What touches the floor on our walking robot is this piece, one at the tip of each leg; 600 a year.

It sits between two metal plates, 18.2 mm apart, on a fixed round pin of 8 mm diameter that spans them. The pin is loose during assembly: your piece goes on to it first, then both slide in between the plates, and screws draw the plates against the pin's ends. The plate tips are rounded at 8.2 mm radius about the pin's axis and must never reach the floor, though the leg leans through some 45° in use.

The load is 14 N down. We count on a friction of 0.7 on tile, so up to 10 N along the floor, and the piece must not roll on its pin. Floors are dry and indoors.

Grip on tile and a leaning leg ask for a soft, round foot: a sleeve of natural rubber, 60 Shore A. At 18.5 mm diameter it stands 1.1 mm proud of the plate tips, whichever way the leg leans.

Rolling is the real problem. The floor can turn it with 10 N × 9.25 mm = 0.09 N·m. No key or glue is needed: the 7 mm bore is stretched over the 8 mm pin, and the 19 mm length is squeezed to 18.2 between the plates. I estimate that this holds about 0.5 N·m, to be tested.

All edges have a 1 mm radius, which leads the sleeve in between the plates despite its extra length.

The shape suits a simple two-plate mould, parted at mid-length, with a pin in one half for the bore.

The part in CadQuery (millimetres):

```python
"""Toe. 60 Shore A, at its free size; the round edges lead it in between the cheeks."""

import cadquery as cq

CLAW_W = 22
CHEEK_T = 1.9
SPACER_D = 8
SPACER_L = CLAW_W - 2 * CHEEK_T
TOE_STRETCH, TOE_SQUEEZE = 1, 0.8
TOE_D, TOE_BORE, TOE_L = 18.5, SPACER_D - TOE_STRETCH, SPACER_L + TOE_SQUEEZE

result = (
    cq.Workplane("XY")
    .circle(TOE_D / 2)
    .circle(TOE_BORE / 2)
    .extrude(TOE_L / 2, both=True)
    .edges("%CIRCLE")
    .fillet(1)
)
```
